Four of these guide the router's tool carriage up and down inside a channel: 400 a year.

Two grooves face each other across the channel, 40 mm apart. Each has a 90 degree mouth, 9.2 mm wide at the surface, narrowing to a 6.2 mm neck. The wheel runs in one groove. An 8 mm screw turns midway between them. At the end of travel the wheel's centre is as little as 9.5 mm from the rail's end, and a 14 mm collar on the screw, chamfered 0.3 mm, reaches 6 mm in from that end.

The wheel turns on two 5 x 11 x 4 mm ball bearings with a 1 mm shim between their inner rings. On their faces the outer rings start at 9.2 mm diameter.

Cutting puts up to 136 N along the axle and 222 N across it. The wheel should run quietly on anodised aluminium, dry and in wood dust, and must not creep off its bearings.

The collar limits the diameter. At 15.2 mm the wheel passes it with 0.5 mm to spare; at 16 mm they would touch.

Polycarbonate runs dry on anodised aluminium without scoring it, and is tough enough for a thin rim. At 400 a year the wheel is turned from rod.

The rim has a 5.8 mm flat and 45 degree flanks that match the groove's mouth. The flat is narrower than the 6.2 mm neck, so the flanks carry the load and the rim never bottoms. Overall width is 8.8 mm, just inside the 9 mm stack of bearings and shim, so nothing beside the wheel rubs on it.

Both bearings are pressed in, into a 10.94 mm bore. Against the 136 N along the axle a press fit in plastic isn't enough, so a 1 mm rib stays between them. Its 9.6 mm hole lets it touch only the outer rings. The weak place is the wall at the wheel's sides, about 0.6 mm thick.

The model, in CadQuery:

```python
"""Small wheel."""

import cadquery as cq

SHIM_T = 1
BREAK = 0.3
WHEEL_FLAT = 5.8
SMALL_WHEEL = dict(d=15.2, w=8.8, seat=11, press=0.06, rib=9.6)  # two bearings MR115, each good for 280 N at rest


def turned(outline):
    """A solid of revolution about Z through (radius, z) corners."""
    return cq.Workplane("XZ").polyline(outline).close().revolve(360, (0, 0), (0, 1))


def v_wheel(d, w, seat, press, rib):
    """The 45 degree flanks run in the slot's mouth. A rib between the two pressed-in bearings keeps the wheel on them."""
    bore = (seat - press) / 2
    side = [(d / 2, WHEEL_FLAT / 2), (d / 2 - (w - WHEEL_FLAT) / 2, w / 2), (bore + BREAK, w / 2), (bore, w / 2 - BREAK), (bore, SHIM_T / 2), (rib / 2, SHIM_T / 2)]
    return turned(side + [(r, -z) for r, z in side[::-1]])


result = v_wheel(**SMALL_WHEEL)
```
